On our generating set the coolant header tank, a drum of 230 mm diameter with a 2 mm wall, sits on two arms that reach out from the radiator. A strap, the radiator's stay, passes below the drum on the engine's side. We want a link between drum and strap, so that the drum can't nod on its arms.

Work in an upright plane square to the drum's axis, with the axis as datum:

- The strap's top face is 185 mm below the axis. It is 30 mm wide and 5 mm thick, and crosses the plane at 33°. In the plane it covers 144 to 199 mm from the axis, toward the engine.
- Measured along the strap, it is bolted to the radiator's frame 438 mm from the plane. It ends 60 mm past the plane, on a rubber buffer at the engine that gives 1 mm upright for each 10 N.
- The two arms stand on a foot plate 40 mm high, held to the face of the radiator's top tank by two M8 bolts at mid-height. That face is 178 mm from the axis.
- The full drum weighs about 30 kg. As an upper limit, take half of that, doubled for a crane's jolt: 300 N, vertical.

The drum's wall gets as hot as the coolant, about 100 °C. Forty a year.

The link joins a curved, thin wall to a narrow strap that lies lower and further out. A flat strut does this without a bend, so I laser-cut it from 6 mm S235 and weld it at both ends.

Its upper end is cut to the drum's 115 mm radius and touches along about 42 mm. This spreads the load on the 2 mm sheet. From there the strut leans outward and narrows to about 32 mm.

It comes down mostly short of the strap, so a toe 12 mm high runs on to 190 mm from the axis. That gives about 46 mm of contact, enough for a weld along each side.

The toe's root is the weakest section. With 300 N at the middle of the contact, 19 mm out, the moment is 5.7 N m. Over 6 × 12² / 6 = 144 mm³ that is 40 MPa, well below the yield of 235 MPa.

The strut is strong enough, but the strap under it is too soft, so the link can't stop the nod. Even if the link keeps the strap level, the strap resists with only 12 × 210,000 × 312 / 438³ = 9 N/mm and the buffer with 10 N/mm: 300 N sinks them by about 16 mm. The nod has to be held at the foot of the arms, so I ask the foot plate's designer to carry the plate 35 mm further down the tank and leave the bolts where they are. The tank's face runs on 10 mm below that. Its lower edge then bears 55 mm below the bolts, not 20 mm, and the full drum's jolt, 600 N at 178 mm, pulls on the pair with 1.9 kN, not 5.3 kN. The link then only steadies the strap, and its shape stays the same. The model below draws only the link.

The model, in OpenSCAD:

```openscad
// Header brace.

$fn = 360;

CRANK_Z = 575;
THERMOSTAT_TOP = 760;
STAY_Z = CRANK_Z + THERMOSTAT_TOP;
HEADER_D = 230;
HEADER_AT = [262, -260, 1525];

THICKNESS = 6;

foot = STAY_Z + 5 - HEADER_AT[2];

rotate([90, 0, 0])
    linear_extrude(height = THICKNESS, center = true)
        difference() {
            polygon([
                [45, -95],
                [118, foot],
                [190, foot],
                [190, foot + 12],
                [148, foot + 12],
                [80, -70]
            ]);
            circle(d = HEADER_D);
        }
```
